Two gear pins end in blind seats in a glass-filled nylon cover, and each needs something to spread its load. The worse one pushes sideways with about 450 N when the servo stalls.

Measure from the floor of the seat. The pin is hardened, 3 mm m6, and stops 0.3 mm short of the floor. The nylon boss is 12 mm across and its face lies at 2.8 mm; we bore the seat to suit your part. A steel gear turns on the pin with its end face at 3.1 mm, and it must not rub on the nylon. The pin stays in the other half of the housing when an owner lifts the cover, so it has to slide out by hand. Grease is present. Quantity: 20,000 a year, two in each servo.

Directly in nylon, 450 N on 3 x 2.5 mm of pin would press with 60 MPa, enough for the hole to creep oval. An outside diameter of 9 mm over the 2.8 mm depth of the seat brings that down to 450 / (9 x 2.8) = 18 MPa and still leaves 1.5 mm of boss round it.

The length of 3 mm puts the bush's face 0.2 mm proud of the nylon. The gear then runs against brass, with 0.1 mm of end play.

Brass C360 turns quickly from bar and runs well against hardened steel. The outside is knurled to 9.06 mm for a press fit in a 9 mm seat, and 0.2 mm chamfers lead it in. The bore is reamed to 3.01 mm right through: a sliding fit on the pin, close enough to add little play to the gears.

The part in OpenSCAD (millimetres):

```openscad
// Bush.

$fn = 96;

MID_PIN = [3, 20];
PIN_SEAT_PLAY = 0.01;
PIN_SEAT_D = MID_PIN[0] + PIN_SEAT_PLAY;
BUSH = [9, 3];
BUSH_PRESS = 0.06;
BREAK = 0.2;

module bush_of(d, length) {
    r = (d + BUSH_PRESS) / 2;
    bore = PIN_SEAT_D / 2;
    rotate_extrude()
        polygon([
            [bore, 0],
            [r - BREAK, 0],
            [r, BREAK],
            [r, length - BREAK],
            [r - BREAK, length],
            [bore, length]
        ]);
}

bush_of(BUSH[0], BUSH[1]);
```
